Two hundred thousand microwave ovens a year need a bottom that carries a 3.5 kg transformer and a capacitor. From the cavity's middle and the cabinet's front face, in mm, the transformer's M4 holes lie at (217 ± 40, 111 ± 44) and those of the capacitor's strap at (217 ± 37, 236); the can is 70 long from front to back, lies on foam 1.3 above the plate and must not creep. Front and back plates stand on it, with threads at x = -120, 60, 265 on y = 17 and x = -156, 60, 265 on y = 295.6. Snap-in feet at x = -126 and 237, y = 36 and 277, hold it 13.2 above the worktop. The case's sides, 447.8 apart, are fixed 45 back and 8 up. A turntable motor above (0, 166), 80 across its ears, hangs 2.4 below the plate's top level and must be replaceable from beneath. A hinge fills the front left corner, 39 x 25, and warm air must get out.

All that shows of this part is a 5 mm lip below the face plate when the door is open, so galvanised DX51D, 0.8 mm, saves painting. It is pierced, embossed and blanked flat, then flanged.

A pocket 3.2 mm deep makes room for the motor and leaves 0.8 mm under it. Three long ribs of the same depth stiffen the sheet, one of them beside the transformer. Two small bumps point upward at the ends of the capacitor and stop it creeping. The side flanges rise about 15 mm inside the case and carry tapped collars for its screws.

For repairs, the pocket sits in a 110 x 98 mm hatch that is cut free except at its four corners. The mechanic snips these, changes the motor, turns the hatch half round and screws it back by its ears: the clearance holes at one side then lie over pilot holes at the other. That avoids a separate cover on every oven for a repair that few need.

Seven slots let air out, and each foot has one slot for its snap arms and one for its ribs.

The model, in FreeCAD:

```python
"""Base plate."""

import FreeCAD as App
import Part
from FreeCAD import Vector

LEFT = -169
RIGHT = 280
BOTTOM = 9
BASE_Z = 14
THIN = 0.6
THICK = 0.8
LAP, SILL = 12, 24  # depth of the strip bent into the front flange, and of the front and back plates' flanges that stand on this sheet
IN_LEFT = LEFT + THIN
IN_RIGHT = RIGHT - THIN
BASE_UNDER = BASE_Z - THICK
BASE_VENTS = [(172 + 8 * k, 42) for k in range(7)]
CAVITY_D = 311
MID_Y = THICK + CAVITY_D / 2
BACK_Y = THICK + CAVITY_D
REAR_Y = BACK_Y + THICK
TRANSFORMER_X, TRANSFORMER_Y = 217, 111
TRANSFORMER_HOLES = [(x, y) for x in (-40, 40) for y in (-44, 44)]
TRANSFORMER_SCREWS = [(TRANSFORMER_X + x, TRANSFORMER_Y + y) for x, y in TRANSFORMER_HOLES]
CAN_X = 217
CAN_Y = 236
CAN_L = 70
STRAP_PITCH = 74
CAN_Z = BASE_Z + 1.3
STRAP_SCREWS = [(CAN_X + side * STRAP_PITCH / 2, CAN_Y) for side in (-1, 1)]
MOTOR_OFFSET = 10
BASE_LEFT = -130
CLEAR = 4.6
PILOT = 3.2
COLLAR_H = 1
M4 = 4
FRONT_SCREWS, BACK_SCREWS = [(x, 17) for x in (-120, 60, 265)], [(x, REAR_Y - 17) for x in (-156, 60, 265)]
SIDE_SCREW = (45, 22)
FEET = [(x, y) for x in (-126, 237) for y in (36, 277)]
FOOT_SLOT = (6, 4.4)
SPIGOT = (1.8, 15, 1.2)  # ribs of the foot that stand in a slot of the base and take its drag

X, Y, Z = Vector(1, 0, 0), Vector(0, 1, 0), Vector(0, 0, 1)


def block(x0, x1, y0, y1, z0, z1):
    return Part.makeBox(x1 - x0, y1 - y0, z1 - z0, Vector(x0, y0, z0))


def edges_along(box, axis):
    """Edges of a box that run parallel to the axis."""
    return [e for e in box.Edges if abs(e.tangentAt(e.FirstParameter).dot(axis)) > 0.999]


def patch(x, y, w, h, r=0):
    """Rectangle as thick as the sheet, centred on x, y, with corners of radius r."""
    shape = block(x - w / 2, x + w / 2, y - h / 2, y + h / 2, BASE_UNDER, BASE_Z)
    return shape.makeFillet(r, edges_along(shape, Z)) if r else shape


def disc(x, y, d):
    """Disc as thick as the sheet."""
    return Part.makeCylinder(d / 2, THICK, Vector(x, y, BASE_UNDER))


EMBOSS_H, HATCH, HATCH_EAR = 3.2, (110, 98), (25, 56)
BASE_EMBOSSES = [  # centre, flat top, height: room for the motor, three ribs, and a stop at each end of the capacitor
    ((0, MID_Y + MOTOR_OFFSET), (96, 84, 8), -EMBOSS_H), *[((x, MID_Y), (14, 190, 6), -EMBOSS_H) for x in (-90, 90, 156)],
    *[((CAN_X, CAN_Y + side * (CAN_L / 2 + BASE_Z + EMBOSS_H - CAN_Z + 2.5)), (12, 5, 2), EMBOSS_H) for side in (-1, 1)],
]

left, right = IN_LEFT + THICK, IN_RIGHT - THICK
base = block(left + 3, right - 3, 3, BACK_Y, BASE_UNDER, BASE_Z)

# side flanges, folded up
y0, y1 = SILL + 4, BACK_Y - SILL - 4


def side_fold(x0, x1, z0, radius):
    """Block with its two lower long edges rounded."""
    shape = block(x0, x1, y0, y1, z0, BASE_Z + 15)
    return shape.makeFillet(radius, [e for e in edges_along(shape, Y) if e.CenterOfMass.z < z0 + 1])


sides = side_fold(IN_LEFT, IN_RIGHT, BASE_UNDER, 2 * THICK).cut(side_fold(left, right, BASE_Z, THICK))


# front flange, folded down
def front_fold(y, z1, radius):
    """Block with its upper front edge rounded."""
    shape = block(BASE_LEFT, right - 3, y, LAP, BOTTOM, z1)
    edges = [e for e in edges_along(shape, X) if e.CenterOfMass.z > z1 - 1 and e.CenterOfMass.y < y + 1]
    return shape.makeFillet(radius, edges)


front = front_fold(0, BASE_Z, 2 * THICK).cut(front_fold(THICK, BASE_UNDER, THICK))
base = base.fuse(sides).fuse(front).removeSplitter()
base = base.cut(block(LEFT, BASE_LEFT, 0, SILL + 1, BASE_UNDER, BASE_Z))  # room for the lower hinge

for (x, y), (w, h, r), height in BASE_EMBOSSES:
    dx, dy = w / 2 + EMBOSS_H, h / 2 + EMBOSS_H
    z0, z1 = BASE_UNDER + min(height, 0), BASE_Z + max(height, 0)
    stamp = block(x - dx, x + dx, y - dy, y + dy, z0, z1)
    stamp = stamp.makeFillet(r + EMBOSS_H, edges_along(stamp, Z))
    flat = z1 if height > 0 else z0
    stamp = stamp.makeChamfer(EMBOSS_H, [e for e in stamp.Edges if abs(e.CenterOfMass.z - flat) < 1e-4])
    base = base.fuse(stamp).cut(stamp.translated(Vector(0, 0, -THICK if height > 0 else THICK)))
base = base.removeSplitter()

screws = FRONT_SCREWS + BACK_SCREWS + TRANSFORMER_SCREWS + STRAP_SCREWS
base = base.cut([disc(x, y, CLEAR) for x, y in screws])
for slot in (FOOT_SLOT, SPIGOT[:2]):
    base = base.cut([patch(x, y, *slot) for x, y in FEET])

# a hatch under the turntable's motor: it is snipped out at its corners, turned round, and screwed back by its ears
(width, depth), (hatch_x, hatch_y) = HATCH, BASE_EMBOSSES[0][0]


def hatch_outline(slit):
    ears = patch(hatch_x + HATCH_EAR[0], hatch_y, 12 + 2 * slit, 2 * (HATCH_EAR[1] + 5 + slit), 3 + slit)
    return patch(hatch_x, hatch_y, width + 2 * slit, depth + 2 * slit).fuse(ears).removeSplitter()


corners = [disc(hatch_x + i * width / 2, hatch_y + j * depth / 2, 6) for i in (-1, 1) for j in (-1, 1)]
slits = hatch_outline(2).cut(hatch_outline(0)).cut(corners)
base = base.cut(slits.Solids)
for way, d in ((1, CLEAR), (-1, PILOT)):
    points = [(way * HATCH_EAR[0], side * HATCH_EAR[1]) for side in (-1, 1)]
    base = base.cut([disc(hatch_x + x, hatch_y + y, d) for x, y in points])

base = base.cut([patch(x, y, 4, 24, 1.5) for x, y in BASE_VENTS])

# tapped collars drawn out of the side flanges
for x, way in ((left, 1), (right, -1)):
    collar = Part.makeCylinder((M4 + THICK) / 2, COLLAR_H, Vector(x, *SIDE_SCREW), X * way)
    base = base.fuse(collar)
base = base.cut(Part.makeCylinder(M4 / 2, IN_RIGHT - IN_LEFT, Vector(IN_LEFT, *SIDE_SCREW), X))

result = base.removeSplitter()
Part.show(result)
```
